A motor's optical encoder reads a 50 mm glass disc across a gap of only 0.7 mm, and this part holds the disc's bearings and the detector in line; 3,000 a year. Its front face and axis are the datum: two 15 × 24 × 5 mm bearings are bonded in from the front with a 0.3 mm shim between them, the detector board lies on the face with two M2 screws 26 mm towards the connector side and 10.5 mm to either side of that line, and three M2.5 screws for the main board sit on a 59 mm circle, at 60°, 180° and 300° from it. A dust ring with a 64.2 mm bore slips over the outside, and a spring plate is fixed behind by two M3 screws 33 mm apart on the connector line; loads stay near 25 N.

The gap depends on how square the front face is to the bearings, so I turn bore, face and rim in one holding from 6061-T6 bar. The hub is turned in a second holding, and drilling and tapping follow.

The bore is 24.03 mm, which leaves 0.03 mm for the bonding compound, and 10.3 mm deep for two bearings and the shim. It ends in a lip of 21.5 mm that carries the outer ring alone.

The front disc is 64 mm across and 6.5 mm thick, enough for the small screws' through threads. Behind it a 42 mm hub brings the length to 12 mm. That diameter leaves 3 mm of metal on both sides of the M3 threads, between bearing bore and hub edge. The M3 holes are blind, 6 mm of thread, so no chips or compound reach the disc.

The model, in build123d:

```python
"""Encoder housing."""

from functools import cache
from math import cos, radians, sin, tan
from build123d import *

EDGE = 0.5  # lead-in chamfers
BOND = 0.03
PITCH = {2: 0.4, 2.5: 0.45, 3: 0.5, 4: 0.7, 5: 0.8, 6: 1, 12: 1.75}
DRILL_POINT = 140
ENCODER_BEARING = (15, 24, 5)
MOUNT_SCREW_R = 16.5
HOUSING_D, HOUSING_T, HOUSING_HUB_D, HOUSING_L, HOUSING_LIP_D = 64, 6.5, 42, 12, 21.5
PRELOAD_SHIM_T = 0.3  # between the outer rings; the inner rings are bonded under a weight, which takes up the pair's play
POST_R = 29.5
POST_ANGLE = 60
DETECTOR_X = 22
DETECTOR_SCREW = (4, 10.5)  # outside the disc: the board is shifted in its wide holes until it meets the tracks, then screwed down


def polar(radius, angle):
    return radius * cos(radians(angle)), radius * sin(radians(angle))


def circle_of(radius, count, first=0):
    return [polar(radius, first + 360 * k / count) for k in range(count)]


def outline(corners, plane=Plane.XY):
    """A face through (x, y) or (x, y, radius) corners."""
    with BuildSketch() as sketch:
        Polygon(*[c[:2] for c in corners], align=None)
        for x, y, *radius in corners:
            if radius:
                fillet(sketch.vertices().sort_by_distance((x, y, 0))[0], radius[0])
    return plane * sketch.face()


def half_section(corners):
    return outline(corners, Plane.XZ)


def tap_drill_depth(size, depth):
    return depth + 3 * PITCH[size]


@cache
def tapped_hole(size, depth):
    """The room of a blind tapped hole, from z = 0 down: thread, drilled run-out and point."""
    core, floor = (size - PITCH[size]) / 2, tap_drill_depth(size, depth)
    point = core / tan(radians(DRILL_POINT / 2))
    return Solid.revolve(half_section([(0, 0), (size / 2, 0), (size / 2, -depth), (core, -depth), (core, -floor), (0, -floor - point)]), 360, Axis.Z)


def step(diameter, z, way):
    """The chamfered start of a diameter at z that runs on in the direction way."""
    return [(diameter / 2 - EDGE, z), (diameter / 2, z + way * EDGE)]


POST_POINTS = circle_of(POST_R, 3, POST_ANGLE)
HOUSING_SCREW_POINTS = circle_of(MOUNT_SCREW_R, 2)
DETECTOR_POINTS = [(DETECTOR_SCREW[0], way * DETECTOR_SCREW[1]) for way in (-1, 1)]
HOUSING_TAP = 6
HOUSING_OUTSIDE = [*step(HOUSING_HUB_D, -HOUSING_L, 1), (HOUSING_HUB_D / 2, -HOUSING_T), *step(HOUSING_D, -HOUSING_T, 1), *step(HOUSING_D, 0, -1)[::-1]]
HOUSING_BORE_R, HOUSING_BORE_L = (ENCODER_BEARING[1] + BOND) / 2, 2 * ENCODER_BEARING[2] + PRELOAD_SHIM_T
HOUSING_INSIDE = [(HOUSING_BORE_R + EDGE, 0), (HOUSING_BORE_R, -EDGE), (HOUSING_BORE_R, -HOUSING_BORE_L), (HOUSING_LIP_D / 2, -HOUSING_BORE_L), (HOUSING_LIP_D / 2, -HOUSING_L)]

with BuildPart() as housing:
    revolve(half_section(HOUSING_OUTSIDE + HOUSING_INSIDE))
    with Locations(*POST_POINTS):
        Hole(2.5 / 2)
    with Locations(*[(DETECTOR_X + x, y) for x, y in DETECTOR_POINTS]):
        Hole(2 / 2)
    with Locations(*[Pos(x, y, -HOUSING_L) * Rot(180, 0, 0) for x, y in HOUSING_SCREW_POINTS]):
        add(tapped_hole(3, HOUSING_TAP), mode=Mode.SUBTRACT)

result = housing.part
```
